Two cast halves close round a drone's arm end and leave a 1 mm slit between their side walls, which must keep out spray and hose water. Design the seal for one wall; turned over, it must serve the opposite one. From the motor's axis, x outward, the wall runs from x = -170 to 48. Its inner face is 22.5 mm from the centreline and its outer face at least 26. Round the motor's axis it bulges to radii of 30.5 and 34. At the outer end the inner face steps to 25 mm at x = 39.3 for a lamp's flange and to 23.7 from x = 41.9 for its O-ring; the outer face there is at 28. Solid lands between x = 26 and 36 begin 27 mm out. Each drone has eight, so 4,800 a year.

A flat strip that follows the wall is enough, because the slit is even and nothing moves. I take closed-cell foam 1.5 mm thick. Closed to 1 mm it is squeezed by a third, which takes up the unevenness of a cast face with little force on the screws.

Along the tube and round the motor the strip is 3.3 mm wide on a 3.5 mm wall, so it hangs over neither edge there. It bends round the motor on arcs about the motor's axis, 30.5 mm inside and 33.8 outside, joined to the straights by tangents. At the outer end it steps with the lamp's flange and comes in to 23.7 mm, where it meets the O-ring, so no gap is left between the two seals. Beside the lands it stays within 25.8 mm and isn't trapped under them.

One steel-rule die cuts it. With no features on either face, the same piece fits both walls.

CAD program (FreeCAD, mm):

```python
"""Mount seal. Lies on one wall of the lower mount, from the tube to the lens's O-ring, and is squeezed by a third."""

import math
import FreeCAD as App
import Part
from FreeCAD import Vector

CAST_WALL = 3.5
TUBE_D = 45
MOUNT_FROM = -170
MOUNT_TO = 48
MOUNT_SEAL_T = 1.5
MOUNT_SEAL_W = 3.3
PEDESTAL_D = 68
LENS_X = 39.3
LENS_FLANGE_R = 24.7
LENS_FLANGE_T = 2.4
LENS_RING_R = 23.7


def polar(r, angle):
    return r * math.cos(math.radians(angle)), r * math.sin(math.radians(angle))


LENS_RING_X = LENS_X + LENS_FLANGE_T + 0.2


def round_pedestal(r, y, angle=55):
    """An edge of the mount's seal that leaves the height y along a tangent, and runs round the pedestal at r: five points, the middle three on the arc."""
    c, n = polar(1, angle)
    return [Vector(-(r - y * n) / c, y), Vector(-r * c, r * n), Vector(0, r), Vector(r * c, r * n), Vector((r - y * n) / c, y)]


SEAL_IN, SEAL_ARC, SEAL_END = TUBE_D / 2, PEDESTAL_D / 2 - CAST_WALL, MOUNT_TO - 2

inner = round_pedestal(SEAL_ARC, SEAL_IN)
outer = round_pedestal(SEAL_ARC + MOUNT_SEAL_W, SEAL_IN + MOUNT_SEAL_W)[::-1]

lens_end = Part.makePolygon([
    *inner[3:],
    Vector(LENS_X - 1.5, SEAL_IN),
    Vector(LENS_X - 0.3, LENS_FLANGE_R),
    Vector(LENS_RING_X, LENS_FLANGE_R),
    Vector(LENS_RING_X + 0.5, LENS_RING_R),
    Vector(SEAL_END, LENS_RING_R),
    Vector(SEAL_END, LENS_FLANGE_R + 3),
    Vector(LENS_X - 2, LENS_FLANGE_R + 3),
    Vector(LENS_X - 3, SEAL_IN + MOUNT_SEAL_W),
    *outer[:2],
])
tube_end = Part.makePolygon([
    *outer[3:],
    Vector(MOUNT_FROM + 1.5, SEAL_IN + MOUNT_SEAL_W),
    Vector(MOUNT_FROM + 1.5, SEAL_IN),
    *inner[:2],
])

plan = Part.Wire([
    Part.Arc(*inner[1:4]).toShape(),
    *lens_end.Edges,
    Part.Arc(*outer[1:4]).toShape(),
    *tube_end.Edges,
])

result = Part.Face(plan).extrude(Vector(0, 0, MOUNT_SEAL_T))
Part.show(result)
```
